The pressure head of a triplex washer pump bolts to an aluminium crankcase with eight M6 screws at x = ±17 and ±51 mm, z = ±12.5 mm from the middle plunger's axis. Three 18 mm plungers, 34 mm apart, reach 30 mm in from the joint face, their 12 mm screw flanges 33 mm and the 9 mm screw heads 37 mm, through packings 26 mm and seal carriers 30 mm across; each chamber needs an inlet and an outlet valve, cartridges 14 mm wide and 13 mm high under M18 x 1 and M16 x 1 caps. It also takes an M18 x 1 hose stem, outlet fitting and upright unloader, an M10 x 1 detergent barb and gallery plug, and an R1/4 thermal valve in the inlet gallery. Behind the outlet fitting a 12 mm check poppet seats in the head itself, and the pressure that it traps must reach the unloader. Chambers pulse to 190 bar 1750 times a minute in water up to 50 °C, seepage behind the packings must return to the inlet, and 20,000 are made a year.

Water, pulsing pressure and many threads call for dense brass that cuts well. A solid block around all the ports would weigh about 6.6 kg, so I hot-forge CW617N close to the bores, with 3° of draft, and then mill, drill and tap it.

The parting lies 29 mm ahead of the joint, through the outlet valves, upper gallery and unloader. Outlet valves stand upright over the chambers. Inlet valves face forward 32.5 mm below the plungers' axes, so every cap is reached from outside. The 34 mm pitch leaves 8 mm of brass between packing bores.

Each passage is a straight drilling from a port: the upper gallery from both ends, the lower one from the thermal valve's port. Seepage returns through 2.5 mm holes slanted 35°, drilled through the mouths of the seal bores. Seal bores have 30° lead-ins. Burrs where drillings cross can't be reached with a tool, so they are removed thermally.

CAD program (CadQuery, mm):

```python
"""Manifold. Its crossing drillings are thermally deburred."""

from math import cos, radians, sin, tan

import cadquery as cq

PITCH = 34
LINES = (-PITCH, 0, PITCH)
BOLT_Z = 12.5
BOLTS = [(k * PITCH / 2, z) for k in (-3, -1, 1, 3) for z in (-BOLT_Z, BOLT_Z)]
M6_CLEAR, M6_SEAT = 6.6, 11.5
RELIEF = 2.2  # thread reliefs, which also hold the O-rings of the ports
LEAD, WIDE_LEAD, LEAD_ANGLE = 0.4, 0.7, 30  # lead-ins for seals, a side
LEAD_RUN = 1 / tan(radians(LEAD_ANGLE))
PARTING = -29  # plane of the outlet valves, the upper gallery and the unloader
FORGE_DRAFT = 3
UPPER_Z, GALLERY_R, BRANCH_R, LOWER_Y, LOWER_Z = 26, 7.5, 13.5, -11.5, -32.5  # galleries
TOP_Z, FRONT_Y, RIGHT_X, LEFT_X, SEAT_Y = 45, -42, 62, -115, -27  # machined faces
TOWER_X, TOWER_Z, BARB_X, BARB_Z = -66.5, 48, -101, 43
INLET_X = -64.5
INLET_Z = -35
THERMAL_PARTING = -18
VALVE_D = 14
VALVE_BORE = 8
OUTLET_FLOOR, INLET_FLOOR, BYPASS_FLOOR, SEAT_BORE_L = 17, -20, 18, 4.5
CHECK_X = -78.5
CHECK_D = 12
CHECK_BORE = 7.5
CHECK_L = 10.5
CHECK_LIFT = 2.5
RETAINER_D = 30
RETAINER_STEP = 8
RETAINER_NOSE = 12
PACKING_D = 26
PACKING_W = 6
HEAD_RING_W = 2.5
STACK_GAP = 0.3  # left at the shoulders of retainers and unloader guide, which each bear on one face only
GUIDE_COLLAR = 1.2  # closes the groove of the unloader guide's O-ring
WEEP_Y, WEEP_ANGLE, WEEP = -6.7, 35, (2.5, 19)  # seepage returns just behind each inlet valve's seat: place, slant, (diameter, depth)
PILOT_Z, PILOT_ANGLE, PILOT = 37.8, 55, (3, 15)  # drilling for the trapped pressure, likewise
SEAL_PORT = [(RETAINER_D, RETAINER_STEP + STACK_GAP, WIDE_LEAD), (PACKING_D, RETAINER_NOSE + PACKING_W + HEAD_RING_W, WIDE_LEAD), (19, 34), (11, 40.5)]
OUTLET_PORT = [(17, RELIEF, LEAD), (16, 14), (15, TOP_Z - OUTLET_FLOOR - SEAT_BORE_L), (VALVE_D, TOP_Z - OUTLET_FLOOR, LEAD), (VALVE_BORE, 72)]
INLET_PORT = [(19, RELIEF, LEAD), (18, 10.5), (17, 12.5), (15, INLET_FLOOR - FRONT_Y - SEAT_BORE_L), (VALVE_D, INLET_FLOOR - FRONT_Y, LEAD), (VALVE_BORE, 29)]
TOWER_PORT = [(19, GUIDE_COLLAR + RELIEF, LEAD), (18, 10.5), (17, 12), (16, 17.5, LEAD), (15, TOWER_Z - BYPASS_FLOOR - SEAT_BORE_L),
              (VALVE_D, TOWER_Z - BYPASS_FLOOR, LEAD), (10.5, 37.5), (VALVE_BORE, 77)]
CHECK_SEAT = CHECK_X - LEFT_X - (CHECK_D - CHECK_BORE) / 2
FITTING_NOSE = CHECK_X - LEFT_X - CHECK_L - CHECK_LIFT
FITTING_NECK = 19.2
CHECK_PORT = [(19, RELIEF, LEAD), (18, 9.5), (17, 11.5), (15, FITTING_NECK), (14, FITTING_NOSE + 0.5, LEAD), (CHECK_D, CHECK_SEAT), (CHECK_BORE, -LEFT_X - PITCH - 5)]
HOSE_PORT = [(19, RELIEF, LEAD), (18, 12), (17, 36)]
PLUG_PORT = [(11, RELIEF, LEAD), (10, 14.5), (9, RIGHT_X + 28.5)]
THERMAL_PORT = [(13.16, 11), (11.5, RIGHT_X + 58)]  # Rp1/4
BARB_PORT = [PLUG_PORT[0], (10, 10.5), (9, 12)]
X, Y, Z = cq.Vector(1, 0, 0), cq.Vector(0, 1, 0), cq.Vector(0, 0, 1)


def facing(origin, normal):
    return cq.Plane(origin, Y if abs(normal.x) > 0.5 else X, normal)


def outline(points, rounds=None):
    """Polygon; rounds gives corner radii by index."""
    sketch = cq.Sketch().polygon([*points, points[0]])
    for k, radius in (rounds or {}).items():
        sketch = sketch.vertices(cq.selectors.NearestToPointSelector(points[k])).fillet(radius).reset()
    return sketch


def spin(points, planes, rounds=None):
    """Revolves the half section (r, z) about the normal of one plane or several; rounds gives corner radii by index."""
    feature = cq.Workplane("XZ").placeSketch(outline(points, rounds)).revolve(360, (0, 0), (0, 1)).val()
    planes = planes if isinstance(planes, list) else [planes]
    return cq.Workplane().newObject([feature.moved(plane.location) for plane in planes])


def cone(planes, r, length, draft=0):
    return spin([(0, 0), (r, 0), (r - length * tan(radians(draft)), length), (0, length)], planes)


def bore(*ports):
    """Stepped holes: each port is a plane or several, and the (diameter, depth, lead-in if any) steps down from them."""
    holes = cq.Workplane()
    for planes, steps in ports:
        wall, top = [], 0
        for d, depth, *lead in steps:
            wall += [(d / 2 + lead[0], -top), (d / 2, -top - lead[0] * LEAD_RUN)] if lead else [(d / 2, -top)]
            wall.append((d / 2, -depth))
            top = depth
        holes = holes.union(spin([(0, 2), (wall[0][0], 2), *wall, (0, -top)], planes))
    return holes


def prism(plane, points, amount, taper=0, rounds=None, both=False):
    return cq.Workplane(plane).placeSketch(outline(points, rounds)).extrude(amount, taper=taper, both=both)


def rectangle(u0, u1, v0, v1):
    return [(u0, v0), (u1, v0), (u1, v1), (u0, v1)]


def die_step():
    """The corner before the thermal valve's boss, where the parting of the forging steps back."""
    corner = prism(facing((0, PARTING, 0), Y), rectangle(41, 110, 21.4, 12.2 - LOWER_Z), THERMAL_PARTING - PARTING, 4)
    return corner.cut(cone(facing((PITCH, PARTING, LOWER_Z), Y), 15.8, THERMAL_PARTING - PARTING, -4))


def inlet_bosses(inset=0):
    """Outline of the bosses of the inlet and its valves, drawn in by the draft."""
    waist = 9.5 - inset
    low, high = [
        cq.selectors.BoxSelector((INLET_X, z - 0.01, -1), (PITCH, z + 0.01, 1))
        for z in (LOWER_Z - waist, LOWER_Z + waist)
    ]
    return (
        cq.Sketch()
        .push([(x, LOWER_Z) for x in LINES])
        .circle(15.3 - inset)
        .reset()
        .push([(INLET_X, INLET_Z)])
        .circle(14 - inset)
        .reset()
        .push([((INLET_X + PITCH) / 2, LOWER_Z)])
        .rect(PITCH - INLET_X, 2 * waist)
        .reset()
        .clean()
        .vertices(low + high)
        .fillet(2.5 + inset)
        .reset()
    )


def bolt_block():
    """All that is drawn out along the plungers: the flange, and the bosses of the inlet and its valves."""
    rear, front = facing((0, PARTING, 0), Y), facing((0, PARTING, 0), -Y)
    block = cq.Workplane()
    for run in (PARTING - FRONT_Y, PARTING + 2):
        end = inlet_bosses(abs(run) * tan(radians(FORGE_DRAFT))).moved(cq.Location(cq.Vector(0, 0, run)))
        block = block.union(cq.Workplane(front).placeSketch(inlet_bosses(), end).loft(ruled=True))
    boss = [(-23, -10.3), (THERMAL_PARTING, -10.6), (-1.5, -9.7), (-1.5, 8.1), (THERMAL_PARTING, 9), (-23, 8.7)]
    return (
        block
        .union(prism(rear, rectangle(-54, 54, -21, 21), -PARTING, FORGE_DRAFT, rounds=dict.fromkeys(range(4), 6)))
        .union(cone([facing((x, PARTING, z), Y) for x, z in BOLTS[:2] + BOLTS[-2:]], 8.6, -PARTING, FORGE_DRAFT + 1))
        .union(prism(rear, rectangle(-50, 49, 15, -LOWER_Z), -2.5 - PARTING, FORGE_DRAFT))
        .union(prism(rear, rectangle(TOWER_X, -45, -UPPER_Z, 27), 5, FORGE_DRAFT))
        .union(prism(rear, rectangle(40, 51, 15, 11.6 - LOWER_Z), -3 - PARTING, FORGE_DRAFT))
        .cut(die_step())
        .union(prism(facing((42, 0, LOWER_Z), X), boss, RIGHT_X - 42, rounds={0: 4.5, 2: 7, 3: 7, 5: 4.5}))
    )


def tee(stem, r, length, branch, branch_r, branch_l, blend):
    """Two round bosses that meet in a blend."""
    joint = cone(stem, r, length).union(cone(branch, branch_r, branch_l))
    return joint.edges("not(%CIRCLE or %LINE)").fillet(blend)


def cylinder_head():
    """One chamber's dome, its duct down to the inlet valve, and its outlet valve's tower on a length of the upper gallery."""
    dome = spin([(0, -2), (15.4, -2), (15.4, 0), (13.5, 1.2), (13, 11), (7.5, 16.5), (0, 16.5)],
                facing((0, PARTING, 0), -Y), rounds={3: 1.5, 4: 8, 5: 1.5})
    duct = prism(cq.Plane((0, PARTING, 0), X, (0, 0.27, -1)), [(-10.5, -5), (10.5, -5), (9, 17), (-9, 17)], 22, rounds={2: 5, 3: 5})
    tower = cq.Plane((0, PARTING, 0), Y, Z)
    return (
        tee(cq.Plane((0, PARTING, 16.5), Y, Z), 10.5, 20, facing((-PITCH / 2, PARTING, UPPER_Z), X), GALLERY_R, PITCH, 1.1)
        .union(spin([(0, 8), (7, 8), (7, 13.5), (10.5, 15), (10.5, 16.5), (0, 16.5)], tower, rounds={2: 1, 3: 1.8}))
        .union(spin([(0, 31.5), (10, 31.5), (12.2, 32.8), (12.2, TOP_Z), (0, TOP_Z)], tower, rounds={2: 1.2}))
        .union(dome.union(duct))
    )


def unloader_body():
    """The tower with its bypass leg, and the outlet branch."""
    tower = spin([(0, -28), (9.5, -28), (6, -19), (6, 8.5), (7.7, 10), (7.7, 15), (9.7, 16.5), (9.7, 24), (11.7, 25.5), (11.7, 35),
                  (15.3, 37.5), (15.3, TOWER_Z), (0, TOWER_Z)],
                 facing((TOWER_X, PARTING, 0), Z), rounds={2: 6, **dict.fromkeys((4, 6, 8, 10), 1.2)})
    gallery = facing((0, PARTING, UPPER_Z), -X)
    return (
        tower
        .union(spin([(0, 1.5 * PITCH), (GALLERY_R, 1.5 * PITCH), (GALLERY_R, 68), (9.6, 70), (9.6, 81), (12.4, 84), (12.4, 89.8),
                     (BRANCH_R, 91), (0, 91)], gallery, rounds={4: 2, 5: 3}))
        .union(tee(facing((-91, PARTING, UPPER_Z), -X), BRANCH_R, 21, facing((BARB_X, PARTING, UPPER_Z), Z), 8, 16, 1.5))
        .union(spin([(0, 112), (BRANCH_R, 112), (BRANCH_R, -LEFT_X), (0, -LEFT_X)], gallery))
        .union(spin([(0, UPPER_Z + 16), (8, UPPER_Z + 16), (8, BARB_Z), (0, BARB_Z)], facing((BARB_X, PARTING, 0), Z)))
        .union(prism(facing((0, PARTING, 0), -Y), [(-98, 30), (-98, 40.5), (-70, 42), (-68, 7), (-86, 19)], 4, 20, both=True))
    )


def manifold_blank():
    """The forging with its faces already milled; as forged it needs stock on them."""
    head = cylinder_head()
    upper = cq.Workplane()
    for x in LINES:
        upper = upper.union(head.translate((x, 0, 0)))
    upper = (
        upper
        .union(spin([(0, 0), (8.5, 0), (7.5, 18), (0, 18)], facing((0, PARTING, UPPER_Z - 1), -Y), rounds={2: 1}))
        .union(spin([(0, 10), (8, 10), (7.5, 18), (0, 18)], facing((-PITCH, PARTING, 0), -Y), rounds={2: 1}))  # pad on the first dome
        .union(prism(facing((-PITCH, PARTING, 0), X), [(1, -2.6), (1, 2.6), (-3.5, 2), (-3.5, -2)], 2 * PITCH, rounds={2: 1.5, 3: 1.5}))  # rib between the domes
        .union(spin([(0, 1.5 * PITCH), (GALLERY_R, 1.5 * PITCH), (GALLERY_R, RIGHT_X), (0, RIGHT_X)], facing((0, PARTING, UPPER_Z), X)))
        .union(prism(facing((TOWER_X, PARTING, 0), X), [(-3.5, UPPER_Z), (3.5, UPPER_Z), (2.5, 39), (-2.5, 39)], PITCH - TOWER_X, rounds={2: 2.4, 3: 2.4}))
    )
    return upper.union(bolt_block()).union(unloader_body())


def slant_holes():
    """The seepage returns and the unloader's pilot, each drilled through the mouth of its bore: start, way, diameter, depth."""
    weep, pilot = radians(WEEP_ANGLE), radians(PILOT_ANGLE)
    weeps = [((x, WEEP_Y, -RETAINER_D / 2), cq.Vector(0, -sin(weep), -cos(weep)), *WEEP) for x in LINES]
    return [*weeps, ((TOWER_X - 8.5, PARTING, PILOT_Z), cq.Vector(-sin(pilot), 0, -cos(pilot)), *PILOT)]


body = manifold_blank()
body = body.cut(bore(
    ([facing((x, 0, 0), Y) for x in LINES], SEAL_PORT),
    ([facing((x, PARTING, TOP_Z), Z) for x in LINES], OUTLET_PORT),
    ([facing((x, FRONT_Y, LOWER_Z), -Y) for x in LINES], INLET_PORT),
    ([facing((x, SEAT_Y - 4, z), -Y) for x, z in BOLTS], [(M6_SEAT, 4), (M6_CLEAR, 5 - SEAT_Y)]),
    (facing((TOWER_X, PARTING, TOWER_Z), Z), TOWER_PORT),
    (facing((INLET_X, FRONT_Y, INLET_Z), -Y), HOSE_PORT),
))
body = body.cut(bore(
    (facing((RIGHT_X, PARTING, UPPER_Z), X), PLUG_PORT),
    (facing((RIGHT_X, LOWER_Y, LOWER_Z), X), THERMAL_PORT),
    (facing((LEFT_X, PARTING, UPPER_Z), -X), CHECK_PORT),
))
body = body.cut(cone(facing((RIGHT_X - THERMAL_PORT[1][1], LOWER_Y, LOWER_Z), -X), THERMAL_PORT[1][0] / 2, 2.05, 70))  # the drill's point
body = body.cut(cone(facing((LEFT_X + CHECK_SEAT, PARTING, UPPER_Z), X), CHECK_D / 2, 3, 45))  # seat of the check poppet
body = body.cut(bore(
    (facing((BARB_X, PARTING, BARB_Z), Z), BARB_PORT),
    *[(cq.Plane(start, normal=-way), [(d, depth)]) for start, way, d, depth in slant_holes()],
))

result = body
```
